The pod is the sealed bearing carrier of one flipper drive on an underwater robot. Eight a year.

Distances run along the shaft from the housing's mouth face, "out" being toward the flipper.
- Housing bore: 19 mm to 6 in, 18 mm from 6.9 to 39 in; M2.5 set screw from the side, 3.5 in.
- Two bearings 6 × 13 × 5 with a 3.4 mm collar between, from 12 in to 1.4 out.
- Lip seal 6 × 16 × 7, on a shaft track from 2 to 10 out.
- Motor unit, pushed in from the tail: spigot 13.97 mm, from 29 to 24.5 in, with an M1.6 side thread 26.3 in; coupling 10 mm across ahead of it.
- Its sensor board, 8 wide, lies 6.6 to 7.4 off the axis, from 33 to 13 in, on the side opposite the set screw and the M1.6 thread.
- Flipper: leaves 24 mm diameter, to 11 out.
- Loads: 1.8 N sideways at 25.5 out; 0.18 N m; 10 m of sea water.

Seal and bearings must share one axis, so I bore their seats in one chucking, in anodised 6061. The outside and the motor unit's seat follow in a second.

A 22 mm flange, 10 mm long, stops on the housing and holds the lip seal. The bearings go against a shoulder, and a groove 13.5 mm across takes a retaining ring. Outside, a 17.94 mm land and an 18.96 mm pilot centre the pod. The stepped diameters let the O-ring pass the housing's mouth before it is squeezed.

The sensor board reaches beyond the motor unit's spigot, so an 8.2 mm slot opens the tail's wall. It ends 2.4 mm short of the O-ring groove and stays on the dry side. The wall under the groove is 1.3 mm.

A dimple takes the set screw, which stops the pod from turning or coming out. One countersunk hole in the tail holds the motor unit, so a motor can be changed with seal and bearings in place.

CAD program (FreeCAD, mm):

```python
"""Pod. Carries seal and bearings. Motor, coupling and encoder board plug into its tail as one unit, and leave them alone.
z runs along the shaft toward the flipper, and the housing's mouth face lies at z = 61."""

import FreeCAD as App
import Part
from FreeCAD import Vector

ARM_FACE = 61
MOUTH_D = 19
MOUTH_FROM = 55
POD_BORE = 18
LOCK_AT = 57.5
GROOVE_W = 2
GROOVE_DEEP = 1.2
POD_D, POD_FACE, POD_TAIL_D, POD_SEAL = 22, 71, 17.6, 51.5
MOTOR_AT = 32
MOUNT_D = 14
MOUNT_W = 4.5
MOUNT_TO = MOTOR_AT + MOUNT_W
MOUNT_SCREW_AT = 34.7
MOUNT_SCREW_TOP = 8.6
SMALL_CLEAR = 1.8
SUNK_HEAD = 3.6
COUPLING_ROOM = 12
BEARING_D = 13
BEARING_W = 5
BEARING_AT = 49
COLLAR_W = 3.4
BEARINGS = (BEARING_AT, BEARING_AT + BEARING_W + COLLAR_W)
CLIP_D = 13.5
CLIP_GROOVE_W = 0.4
CLIP_AT = BEARINGS[1] + BEARING_W + 0.1
SEAL_D = 16
SEAL_W = 7
SEAL_AT = POD_FACE - SEAL_W
LEAD_IN = 0.3
DIMPLE_D = 2.7
DIMPLE_FLOOR = 8
ANGLE_BOARD = (20, 8, 0.8)
ANGLE_BOARD_FROM = 28
ANGLE_BOARD_CORNER = 1.5
ANGLE_BOARD_PLAY = 0.1


def half_section(profile):
    """The face inside a profile of (diameter, z) points, to revolve about z."""
    points = [Vector(d / 2, 0, z) for d, z in profile]
    return Part.Face(Part.makePolygon(points + points[:1]))


def gland(d, root, middle, wide):
    """Profile points of a groove in the diameter d, with z rising."""
    return [(d, middle - wide / 2), (root, middle - wide / 2), (root, middle + wide / 2), (d, middle + wide / 2)]


POD_LAND_D, POD_PILOT_D = POD_BORE - 0.06, MOUTH_D - 0.04
POD_GROOVE_D = POD_BORE - 2 * GROOVE_DEEP
POD_OUTSIDE = [(POD_TAIL_D - 0.6, MOTOR_AT), (POD_TAIL_D, MOTOR_AT + 0.3), (POD_TAIL_D, BEARING_AT - 0.2), (POD_LAND_D, BEARING_AT + 0.5), (POD_LAND_D, MOUTH_FROM + 0.1),
               (POD_PILOT_D, MOUTH_FROM + 0.6), (POD_PILOT_D, ARM_FACE), (POD_D, ARM_FACE), (POD_D, POD_FACE - 1.2), (POD_D - 2.4, POD_FACE)]
POD_INSIDE = [(SEAL_D + 0.8, POD_FACE), (SEAL_D, POD_FACE - 0.7), (SEAL_D, SEAL_AT), (BEARING_D + 0.6, SEAL_AT), (BEARING_D, SEAL_AT - 0.3),
              (BEARING_D, BEARING_AT), (COUPLING_ROOM, BEARING_AT)]
MOUNT_SEAT = [(COUPLING_ROOM, MOUNT_TO), (MOUNT_D, MOUNT_TO), (MOUNT_D, MOTOR_AT + LEAD_IN), (MOUNT_D + 2 * LEAD_IN, MOTOR_AT)]
BOARD_SLOT_WIDE, BOARD_SLOT_TO = ANGLE_BOARD[1] + 2 * ANGLE_BOARD_PLAY, ANGLE_BOARD_FROM + ANGLE_BOARD[0] + ANGLE_BOARD_PLAY

O, Z, OUT = Vector(0, 0, 0), Vector(0, 0, 1), Vector(0, -1, 0)

sink = MOUNT_SCREW_TOP - SUNK_HEAD / 2
pod = half_section(POD_OUTSIDE + POD_INSIDE + MOUNT_SEAT).revolve(O, Z, 360)
pod = pod.cut(half_section(gland(POD_D, POD_GROOVE_D, POD_SEAL, GROOVE_W)).revolve(O, Z, 360))
pod = pod.cut(Part.makeCylinder(CLIP_D / 2, CLIP_GROOVE_W, Vector(0, 0, CLIP_AT)))

board_slot = Part.makeBox(BOARD_SLOT_WIDE, POD_D, POD_D, Vector(-BOARD_SLOT_WIDE / 2, 0, BOARD_SLOT_TO - POD_D))
board_slot = board_slot.makeFillet(ANGLE_BOARD_CORNER, [e for e in board_slot.Edges if e.BoundBox.YLength > POD_D / 2])
pod = pod.cut(board_slot)

pod = pod.cut(Part.makeCone(0, SUNK_HEAD, SUNK_HEAD, Vector(0, -sink, MOUNT_SCREW_AT), OUT))
pod = pod.cut(Part.makeCylinder(SMALL_CLEAR / 2, 2 * sink, Vector(0, 0, MOUNT_SCREW_AT), OUT))
pod = pod.cut(Part.makeCylinder(DIMPLE_D / 2, POD_D, Vector(0, -DIMPLE_FLOOR, LOCK_AT), OUT))

result = pod.removeSplitter()
Part.show(result)
```
